This is the top, coolest layer of insulation over a 1,700 °C furnace chamber. Datum: the flue's axis; x runs across, y to the rear.

- Casing: 573 mm wide inside. Its front sheet lies at y −270, a soft rear blanket at y 285.
- Bed: a level layer of boards, 40 mm below the top edges of the casing's walls. It has joints at x ±245 and y −190, which should not run on upward.
- Eight passage blocks, oblong with round ends, 55.5 × 25.5 mm, long side along y, at x ±143 and y ±37.5 and ±112.5. They are lowered through from above, with the heating elements, after the roof is closed.
- Flue tube: 16 mm outside, upright on the datum.
- Below the bed's 40 mm lies another 45 mm of insulation, then the chamber. Fan air passes over the top.
- It bears only its own weight.
- 300 a year.

With 85 mm of insulation between it and the chamber, this layer can be a lower and cheaper grade of ceramic fibre board than the hot face.

One board, 570 × 555 × 40 mm, covers the whole roof. It reaches 40 mm past the side joints of the bed and 80 mm past the front one, so none of these joints runs straight up to the casing's top. It has 1.5 mm of play to each casing wall.

The board is sawn to size, then slotted on a router, which needs no mould at 300 a year. The eight slots are 56 × 26 mm, 0.25 mm clear of the blocks all round: the blocks still drop in from above, and little hot air gets past. Their round ends suit both the blocks and the cutter. Between neighbouring slots 75 − 56 = 19 mm of board remains, enough where nothing but the board's own weight acts. The flue hole is drilled 16.5 mm, again 0.25 mm clear.

CAD program (build123d, mm):

```python
"""Outer roof backing."""

from build123d import *

ROOM_W = 320
ROOM_D = 320
HOT = 45
BACKING = 40
LAP = 30
FRONT_FILL = 80
LINING = HOT + 2 * BACKING
INNER_D = LAP + ROOM_D + LINING
LINED_W = ROOM_W + 2 * LINING
LINED_D = FRONT_FILL + INNER_D
FLUE_HOLE = 16.5
ELEMENT_X, ELEMENT_PITCH, ELEMENTS_A_SIDE = 143, 75, 4
PASSAGE = (56, 26)


def grid(x_pitch, y_pitch, columns=2, rows=2):
    return [((i - (columns - 1) / 2) * x_pitch, (j - (rows - 1) / 2) * y_pitch) for i in range(columns) for j in range(rows)]


ELEMENT_GRID = grid(2 * ELEMENT_X, ELEMENT_PITCH, 2, ELEMENTS_A_SIDE)
width = LINED_W
depth = LINED_D

with BuildPart() as board:
    with BuildSketch():
        with Locations((0, ROOM_D / 2 + LINING)):
            Rectangle(width, depth, align=(Align.CENTER, Align.MAX))
        with Locations(*ELEMENT_GRID):
            SlotOverall(*PASSAGE, rotation=90, mode=Mode.SUBTRACT)
        Circle(FLUE_HOLE / 2, mode=Mode.SUBTRACT)
    extrude(amount=-BACKING)

result = board.part
```
